As the first link of a painting robot's hollow wrist, 200 a year, this housing turns on the roll axis with up to 130 Nm and carries the next joint, whose axis leans 35° and crosses the roll axis at zero. Rearward it screws onto a sleeve (M108 × 1, 110 mm pilot), clamps a bearing's inner ring at −36 mm, takes three 5 mm dowels at −24 mm and a 115 mm seal track, and clears a cap that ends at −28 mm; forward, along the leaning axis, it holds a 106 mm outer ring from 19 to 27 mm on a 0.5 mm shim, under a clamp ring with eight M3 on 114 mm, and at −0.46 mm the shim under a gear's foot, 100.92 mm across, with five M4 and two 6 mm dowels on 90 mm. Bevel gears of 94 mm turn in both ends and gears of 60 mm in the middle, all in grease. A dimple in the outside, 24 mm along the leaning axis and at 120° round it, marks the next joint's zero.

Two bores that cross at 35° inside a smooth skin make an elbow, and a casting gives that with little to cut. I sand cast it in A356 round a core and treat it to T6, since any weight here hangs at the end of the arm.

The outside is 122 mm, which leaves 8 mm round the 106 mm ring, just enough for the M3 threads. The front face lies 0.04 mm below the ring, so the clamp ring presses on the bearing first.

At the rear the housing is its own nut: screwed home, its neck clamps the inner ring. It is then reamed together with the sleeve for the dowels. At 130 Nm each bears 790 N, or 40 MPa in shear. The neck is 114.4 mm, to take a thin hard sleeve for the seal, as a lip would wear aluminium.

Bores of 98 and 66 mm clear the turning gears; the front one, 101 mm, centres the gear's foot.

The part in build123d (millimetres):

```python
"""First wedge."""

import math
from build123d import *

SUB = Mode.SUBTRACT
UP, DOWN = (Align.CENTER, Align.CENTER, Align.MIN), (Align.CENTER, Align.CENTER, Align.MAX)
OVER = Rot(180, 0, 0)
AHEAD = Rot(0, 90, 0)


def sin(degrees):
    return math.sin(math.radians(degrees))


def cos(degrees):
    return math.cos(math.radians(degrees))


def tan(degrees):
    return math.tan(math.radians(degrees))


def polar(radius, degrees):
    return radius * cos(degrees), radius * sin(degrees)


def circle(pcd, angles):
    return [polar(pcd / 2, a) for a in angles]


def spaced(count, start=0.0):
    return [start + k * 360 / count for k in range(count)]


PITCH = {3: 0.5, 4: 0.7, 5: 0.8, 6: 1, 8: 1.25, 10: 1.5, 12: 1.75, 16: 2}
PRESS = 0.03
OBLIQUE = 35
COLLAR_FRONT = -36
CAP_T = 8
SHIM = 0.5
TIE_SHIM = 0.46
ROLL_BEARING = (110, 126, 8)
BEND_BEARING = (90, 106, 8)
MIDDLE_BEARING = (80, 96, 8)
FLANGE_BEARING = (60, 76, 8)
BEND_SEAT = 19
TIE_SEAT = 26
FLANGE_SEAT = 15
BEND_TOP, FLANGE_TOP = BEND_SEAT + BEND_BEARING[2], FLANGE_SEAT + FLANGE_BEARING[2]
PRESSER_RIM = 8
NIP = 0.04
WEAR_T = 0.3
SEAM_GAP = 0.5
WEDGE_D = [size[1] + 2 * PRESSER_RIM for size in (BEND_BEARING, MIDDLE_BEARING, FLANGE_BEARING)]
HUBS = {"roll": (ROLL_BEARING[0], COLLAR_FRONT, -20, -24, 60), "bend": (BEND_BEARING[0], BEND_TOP, 39, 35, 0),
        "tie": (MIDDLE_BEARING[0], TIE_SEAT, 14, 18.3, 60), "flange": (FLANGE_BEARING[0], FLANGE_TOP, 45, 39, 98)}
HUB_PILOT = 3
HUB_PITCH = 1
HUB_DOWEL = 5 - PRESS
MARK = (2, 0.6)  # calibration dimples
TILT = Rot(0, OBLIQUE, 0)


def at(points, z=0.0, frame=Location(), down=False):
    """Places on the face at z of a frame; their z points out of the material."""
    return [frame * Pos(x, y, z) * (OVER if down else Location()) for x, y in points]


def radial(radius, z, angles, frame=Location()):
    return [frame * Rot(0, 0, a) * Pos(radius, 0, z) * AHEAD for a in angles]


def disc(d, z0, z1, points=((0, 0),), frame=Location(), mode=Mode.ADD):
    with Locations(*at(points, z0, frame)):
        Cylinder(d / 2, z1 - z0, align=UP, mode=mode)


def bore(d, z0, z1, points=((0, 0),), frame=Location()):
    disc(d, z0, z1, points, frame, SUB)


def drill(places, d, depth, above=0.0):
    with Locations(*[p * Pos(0, 0, above) for p in places]):
        Cylinder(d / 2, depth + above, align=DOWN, mode=SUB)


def tap(places, m, depth):
    """A blind thread, drilled three pitches deeper."""
    drill(places, m, depth)
    drill(places, round(m - PITCH[m] + 0.01, 1), depth + 3 * PITCH[m])


def ring_face(d, frame):
    return frame * Face(Wire.make_circle(d / 2))


def wedge_1_body(d=WEDGE_D[0], rear=COLLAR_FRONT + CAP_T + SEAM_GAP, front=BEND_TOP - NIP):
    """An elbow from the roll axis into the leaning one."""
    reach = 19.6
    with BuildPart() as p:
        disc(d, rear, -reach)
        revolve(ring_face(d, Pos(0, 0, -reach)), Axis((reach / tan(OBLIQUE / 2), 0, -reach), (0, 1, 0)), OBLIQUE)
        disc(d, reach, front, frame=TILT)
    return p.part


TIE_BOLTS, TIE_DOWELS = circle(90, range(108, 253, 36)), circle(90, (126, 234))  # of the gear's foot: at peak load a dowel bears 3.9 kN, and a screw 1.3


def presser_bolts(size):
    return circle(size[1] + PRESSER_RIM, spaced(8, 22.5))


def hub_dowels(hub, radius=0, frame=Location()):
    *_, z, angle = HUBS[hub]
    return radial(radius, z, spaced(3, angle), frame)


def hub_socket(hub):
    """The bore that takes a hub, as (diameter, depth): pilot, thread and run-out."""
    d, face, end, *_ = HUBS[hub]
    return (d, HUB_PILOT + 1), (d - 2, abs(end - face) + 0.5), (d - 2 - 1.1 * HUB_PITCH, abs(end - face) + 2.5)


def screwed_on(hub, frame=Location()):
    d, face, end, *_ = HUBS[hub]
    for size, depth in hub_socket(hub):
        drill(at([(0, 0)], face, frame, end > face), size, depth)
    drill(hub_dowels(hub, d / 2, frame), HUB_DOWEL, 3, 20)


def neck(hub):
    """Diameter of the neck that bears on the inner ring, under its wear sleeve."""
    return HUBS[hub][0] + 5 - 2 * WEAR_T


WEDGE_MARK = radial(WEDGE_D[0] / 2, BEND_TOP - 3, [120], TILT)[0]

with BuildPart() as p:
    add(wedge_1_body())
    disc(neck("roll"), COLLAR_FRONT, COLLAR_FRONT + 9)
    screwed_on("roll")
    bore(98, COLLAR_FRONT, -8)
    bore(66, -8, 10)
    bore(66, -10, 0, frame=TILT)
    bore(101, -TIE_SHIM, BEND_TOP, frame=TILT)
    bore(BEND_BEARING[1] - PRESS, BEND_SEAT - SHIM, BEND_TOP, frame=TILT)
    tap(at(TIE_BOLTS, -TIE_SHIM, TILT), 4, 12)
    drill(at(TIE_DOWELS, -TIE_SHIM, TILT), 6, 11)
    tap(at(presser_bolts(BEND_BEARING), BEND_TOP - NIP, TILT), 3, 6)
    drill([WEDGE_MARK], *MARK)

result = p.part
```
